Each end of a robot's forearm, an aluminium tube of 76 × 3 mm, needs an end piece that bolts it to the next joint and lets wires through. The joint's face is the datum. It has a 1 mm high rim of 72.04 mm bore and ten M3 hexagon screws on a 62 mm circle, already in place, with 7 mm washers. No tool reaches them from the front, only a 5.5 mm spanner from the side. With the first screw at 18°, a key 6 mm wide at 81°, its floor 32.7 mm from the axis, fixes the angle. The tube starts 9 mm from the face; a 2.98 mm hole in its wall, at 0° and 21.5 mm from the face, holds a 3 × 6 mm pin. A rubber band, 76 mm outside, covers the gap from 1 to 7 mm.

The coupling bears about 40 N m at rest, and up to 170 N m for a moment if the arm is driven against an obstacle. Mist and dust are present. 200 a year.

Since the screws are already in place, the piece goes over their heads. Ten 7.6 mm openings pass the washers and run into 3.4 mm slots, and a 14° twist brings the screws home. A keyway 6 mm wide takes the key.

The keyed plate is 72 mm across, to fit the rim, and 3 mm thick. Behind it a groove 4 mm wide, down to a 53 mm neck, gives the heads and the spanner room. At 170 N m the most loaded screw pulls 2 × 170 / (10 × 0.031) = 1,100 N. Acting 4.5 mm from the neck, this bends the plate to about 200 MPa round the neck, below the yield of 6061-T6. The openings come within 0.7 mm of the neck, so the stress beside them is higher and has to be tested. At rest the stress round the neck is about 47 MPa.

A 76 mm shoulder lies flush with the band and tube. Beyond it a 69.7 mm spigot, 25 mm long, is bonded into the 70 mm tube; a reamed 3 mm hole takes a pin that sets the angle. The piece is turned from hollow bar with a 44 mm wire passage, then milled and painted. The plate and the spigot stay bare: the plate has only 0.02 mm of play all round in the rim, less than a coat of paint, and the glue has to grip metal.

CAD program (build123d, mm):

```python
"""Forearm fitting."""

import math
from types import SimpleNamespace as Sizes
from build123d import *

FOREARM = 376
ELBOW_OFFSET = 121.5
COUPLING_SCREWS = 10
TWIST = 14
KEY = Sizes(angle=81, width=6, t=3, corner=1.3, floor=3.3, z=(-5.5, 3), screw=2.5, screw_l=8, screw_z=-2.75, play=0.02)
TUBE_PIN = Sizes(d=3, length=6, bore=2.98)  # sets the angle of each bonded tube end
BAND_STRETCH = 0.021
ARM_TUBE_BOND = 0.3
LARGE = Sizes(
    name="Large", r=60, nose_r=59, port_r=56.5, port=64, output=76.5, front=-66.5, step=-40, rim=43, tilt=17, top=74, blend=4, cap_wall=2.5, cap_edge=6,
    plate=4, plate_r=55, neck_r=42, screw=5, screw_l=12, screw_r=48, washer=(10, 1), keyhole=10.8, rib=4, well=26, well_x=44.5, pocket_r=(17, 52), pocket_depth=20, way=8, way_x=49,
    gear_r=53.5, gear_face=-63, gear_flange=-42, gear_seat=-24, gear_screw=5, gear_screws=8, gear_screw_r=48, gear_screw_l=40, gear_screw_z=-54.5, o_ring=74,
    cup_r=31, roller_r=40, roller_back=-50, output_seal=(85, 4), inner_seal=(20, 26, 4), out_screw=6, out_screws=8, out_screw_r=30, out_screw_l=14, wave=(-35, -26),
    bearing="6805", bearing_size=(25, 37, 7), seal=(40, 5), stator_r=(28, 42.5), stack=(-15, 8), winding=3.5, rotor_bore=45, bearing_boss=(43, 48), shoulder=14, cavity_r=53.5,
    shaft_bore=17, shaft_end=22, flat=0.8, tube=(15, 1.5), tube_seat=14, rear_t=5, hub_r=22, notch=(36, 10),
    solenoid=(16, 13), solenoid_stud=5, brake_r=33, pin=5, stroke=4, star=(26, 37, 2), motor_ring=(44, 4), output_ring=(26, 4),
    clutch=Sizes(d=28, newtons=150, lining=(23, 38), plate=1.5), motor_lead=4.5, guard_screw_r=29,
    circlip=Sizes(groove=21, free=26.6, t=1.2, lug=4.2), bearing_clip=Sizes(groove=23.9, free=28.3, t=1.2), bore_clip=Sizes(groove=39, free=32.5, t=1.5),
    standoff=4, standoff_r=47, standoffs=(32, 13), board_r=52.5, terminal=Sizes(pitch=5.08, mouth=5.3, entry=5), power_wire=2.8, bus_wire=1.4, bundle=7.2,
    motor="1.5 N m 450 W", gear="25", rated=115, peak=200, speed=150)
SMALL = Sizes(
    name="Small", r=40, nose_r=39, port_r=37.5, port=45, output=57.5, front=-47.5, step=-31, rim=31, tilt=15, top=60, blend=3, cap_wall=2, cap_edge=5,
    plate=3, plate_r=36, neck_r=26.5, screw=3, screw_l=8, screw_r=31, washer=(7, 0.5), keyhole=7.6, rib=3, well=18, well_x=28, pocket_r=(12, 34), pocket_depth=14, way=8, way_x=31.5,
    gear_r=36.5, gear_face=-45.5, gear_flange=-30, gear_seat=-20, gear_screw=4, gear_screws=6, gear_screw_r=32, gear_screw_l=25, gear_screw_z=-38, o_ring=46,
    cup_r=18, roller_r=24, roller_back=-36, output_seal=(54, 3), inner_seal=(11, 17, 4), out_screw=4, out_screws=6, out_screw_r=16, out_screw_l=12, wave=(-28, -21),
    bearing="6802", bearing_size=(15, 24, 5), seal=(26, 4), stator_r=(15, 25), stack=(-6, 7), winding=2.5, rotor_bore=19, bearing_boss=None, shoulder=12, cavity_r=36,
    shaft_bore=9, shaft_end=13, flat=0.7, tube=(8, 1), tube_seat=7.5, rear_t=4, hub_r=15, notch=(20, 8),
    solenoid=(12, 11), solenoid_stud=4, brake_r=21.5, pin=4, stroke=3, star=(18, 24, 1.5), motor_ring=(30, 4), output_ring=(17, 4),
    clutch=Sizes(d=18, newtons=35, lining=(14, 22), plate=1), motor_lead=3, guard_screw_r=21,
    circlip=Sizes(groove=12.4, free=16.4, t=1, lug=3.4), bearing_clip=Sizes(groove=14.3, free=17.1, t=1), bore_clip=Sizes(groove=25.2, free=20.8, t=1.2),
    standoff=3, standoff_r=30.5, standoffs=(28, 7), board_r=35, terminal=Sizes(pitch=3.5, mouth=4.5, entry=3), power_wire=1.9, bus_wire=1.2, bundle=5,
    motor="0.35 N m 110 W", gear="14", rated=11, peak=34, speed=180)
BOARD_T = 1.6
CLUTCH = Sizes(free=10, fitted=5, lining_t=1, friction=0.35, drawn_into=0.3)
AIR_GAP = 0.6
GUARD = Sizes(floor=1.5, wall=1.2, gap=1, play=0.3, rim=4.5, screw=(3, 8), angle=150, boss=8.6, boss_t=4, window=6)
CRADLE = Sizes(wall=1.2, flange=1.2, groove=3.4, bead=0.9, flat=0.5, play=0.7, lead_in=0.5)
MOTOR = Sizes(clear=1, overhang=1, ledge=1.5, collar=(1.5, 2))
for m in (LARGE, SMALL):  # the stack from the gear to the cap
    m.shaft_nose = m.roller_back - m.inner_seal[2] - 0.5
    m.wave_clip_z = m.wave[0] - m.circlip.t
    m.wave_land = m.wave_clip_z - 1.6
    m.front_bearing = m.gear_seat + m.seal[1] + 1
    m.bearing_seat = m.bearing_size[1] + 0.02  # the front bearing floats; the rear one locates the shaft
    m.bearing_top = m.shoulder + m.bearing_size[2]
    m.hub_top = m.bearing_top + 3
    m.band_bore = round(2 * m.plate_r * (1 - BAND_STRETCH), 1)
    m.web_top = m.front_bearing + m.bearing_size[2]
    m.rotor_z = (m.stack[0] - MOTOR.overhang, m.stack[1] + MOTOR.overhang)
    m.collar_z = m.rotor_z[1] if m.bearing_boss else m.rotor_z[0] - MOTOR.collar[1]
    m.motor_floor = min(m.web_top, m.stack[0] - m.winding - MOTOR.clear)
    m.boss_foot_z = m.rotor_z[0] - MOTOR.clear
    m.rear_top = m.shoulder + m.rear_t
    m.star_z = m.rear_top + m.solenoid[1] + 2
    m.linings = (m.star_z - CLUTCH.lining_t, m.star_z + m.star[2])
    m.clutch_z = m.linings[0] - m.clutch.plate - CLUTCH.fitted
    m.thrust_plates = (m.clutch_z - m.clutch.plate, m.clutch_z + CLUTCH.fitted, m.linings[1] + CLUTCH.lining_t)
    m.circlip_z = m.thrust_plates[2] + m.clutch.plate
    m.ring_z = m.circlip_z + m.circlip.t
    m.shaft_top = m.ring_z + m.motor_ring[1]
    m.output_ring_z = m.shaft_top + AIR_GAP
    m.board_z = m.rear_top + m.standoffs[0]
    m.board_top = m.board_z + BOARD_T
    m.boss_z = m.board_top + m.standoffs[1]
    m.tube_z = (3 - m.output, m.board_top - 0.5)
    m.guard_z = m.rear_top + m.solenoid[1] - GUARD.floor
    m.guard_r = m.star[1] + GUARD.gap + GUARD.wall
    m.cradle_r = m.bundle / 2 + CRADLE.wall
ELBOW = Sizes(r=58, drop=ELBOW_OFFSET - LARGE.output, reach=76, end_r=38, wall=5, bores=(40, 25), flanges=(14, 10),
              # sections through the bend: the (x, z) of each one's inner and outer edge
              rows=[((58, 0), (-58, 0)), ((58.5, -2), (-56, -19)), ((60, -4.5), (-39, -53)), ((63.5, -6.3), (-4, -76)), ((69, -7), (38, -83)), ((76, -7), (76, -83))])
FITTING = Sizes(gap=4, length=9, bore_r=22, spigot=25)
FOREARM_TUBE = Sizes(d=76, wall=3, length=FOREARM - ELBOW.reach - SMALL.port - 2 * FITTING.length)
THREAD = {2.5: Sizes(pitch=0.45, clear=2.9, head=4.5, flats=5, hex_t=1.7, nut=2, key=2),
          3: Sizes(pitch=0.5, clear=3.4, head=5.5, flats=5.5, hex_t=2, nut=2.4, key=2.5), 4: Sizes(pitch=0.7, clear=4.5, head=7, flats=7, hex_t=2.8, nut=3.2, key=3),
          5: Sizes(pitch=0.8, clear=5.5, head=8.5, flats=8, hex_t=3.5, nut=4.7, key=4), 6: Sizes(pitch=1, clear=6.6, head=10, flats=10, hex_t=4, nut=5.2, key=5),
          8: Sizes(pitch=1.25, clear=9, head=13, flats=13, hex_t=5.3, nut=6.8, key=6), 10: Sizes(pitch=1.5, clear=11, head=16, flats=16, hex_t=6.4, nut=8.4, key=8)}
X = Vector(1, 0, 0)
Y = Vector(0, 1, 0)
DOWN = (Align.CENTER, Align.CENTER, Align.MAX)
CUT = Mode.SUBTRACT


def polar(r, angle):
    return r * math.cos(math.radians(angle)), r * math.sin(math.radians(angle))


def chamfered(corners):
    """The points of an outline whose corners are (u, v), or (u, v, chamfer)."""
    points = []
    for before, corner, after in zip(corners[-1:] + corners[:-1], corners, corners[1:] + corners[:1]):
        here = Vector(corner[:2])
        ends = [here + (Vector(p[:2]) - here).normalized() * corner[2] for p in (before, after)] if len(corner) > 2 else [here]
        points += [(p.X, p.Y) for p in ends]
    return points


def outline(corners, plane=Plane.XZ):
    with BuildSketch(plane) as sketch:
        Polygon(*chamfered(corners), align=None)
    return sketch.sketch


def holes(face, at, d, depth, tap=False, through=False, sink=0, head=None, ream=False, pitch=None):
    """A pattern of holes that go into the plane face; head is a counterbore's (d, depth)."""
    pitch = (pitch or THREAD[d].pitch) if tap else 0
    drilled = round(depth + (0 if through else 1.5 * pitch + 0.1 * tap + 0.6 * ream), 2)
    return Sizes(at=[face.from_local_coords(p) for p in at], along=-face.z_dir, d=d, depth=depth, drilled=drilled, pitch=pitch, through=through, sink=sink, head=head, ream=ream)


def drill(patterns):
    for h in patterns:
        with Locations(*[Plane(p, z_dir=-h.along) for p in h.at]):
            Cylinder(h.d / 2, h.depth, align=DOWN, mode=CUT)
            if h.drilled > h.depth:
                Cylinder((h.d - (h.pitch or 0.3)) / 2, h.drilled, align=DOWN, mode=CUT)
            if h.sink:
                Cone(h.d / 2, h.sink / 2, (h.sink - h.d) / 2, align=DOWN, mode=CUT)
            if h.head:
                Cylinder(h.head[0] / 2, h.head[1], align=DOWN, mode=CUT)


def keyway(m, z0, z1, face=Plane.XY):
    with BuildSketch(face.offset(z0)) as sketch:
        with PolarLocations(m.plate_r - KEY.floor, 1, KEY.angle):
            RectangleRounded(4 * KEY.t, KEY.width, KEY.corner, align=(Align.MIN, Align.CENTER))
    return extrude(sketch.sketch, z1 - z0, dir=face.z_dir, mode=Mode.PRIVATE)


def keyholes(m):
    with BuildSketch() as sketch:
        for k in range(COUPLING_SCREWS):
            start = (k + 0.5) * 360 / COUPLING_SCREWS
            SlotArc(Edge.make_circle(m.screw_r, start_angle=start, end_angle=start + TWIST), THREAD[m.screw].clear)
            with Locations(polar(m.screw_r, start + TWIST)):
                Circle(m.keyhole / 2)
    return sketch.sketch


def keyhole_plate(m, neck_end):
    """The corners from the mating face to the end of the groove in which the screw heads lie."""
    return [(m.plate_r, 0, 0.3), (m.plate_r, m.plate), (m.neck_r, m.plate), (m.neck_r, neck_end)]


def spigot(tube, shoulder, length, bore_r):
    """The corners of a spigot that is bonded into a tube."""
    r = (tube.d - 2 * tube.wall - ARM_TUBE_BOND) / 2
    return [(r, shoulder), (r, shoulder + length, 1), (bore_r, shoulder + length, 0.5)]


FITTING_NECK = SMALL.plate + FITTING.gap
FITTING_SECTION = [(FITTING.bore_r, 0, 0.5), *keyhole_plate(SMALL, FITTING_NECK), (FOREARM_TUBE.d / 2, FITTING_NECK), (FOREARM_TUBE.d / 2, FITTING.length),
                   *spigot(FOREARM_TUBE, FITTING.length, FITTING.spigot, FITTING.bore_r + 9), (FITTING.bore_r + 9, FITTING.length + 3), (FITTING.bore_r, FITTING.length + 3)]


def pin_face(tube, z, side=1):
    return Plane((side * tube.d / 2, 0, z), x_dir=Y, z_dir=side * X)


def spigot_pin_hole(tube, end):
    return holes(pin_face(tube, end.length + end.spigot / 2), [(0, 0)], TUBE_PIN.d, 3 * tube.wall + 1, through=True, ream=True)


FITTING_HOLES = [spigot_pin_hole(FOREARM_TUBE, FITTING)]
m = SMALL
corners = FITTING_SECTION
patterns = FITTING_HOLES

with BuildPart() as part:
    revolve(outline(corners), Axis.Z)
    extrude(keyholes(m), m.plate, mode=CUT)
    add(keyway(m, 0, m.plate), mode=CUT)
    drill(patterns)

result = part.part
```
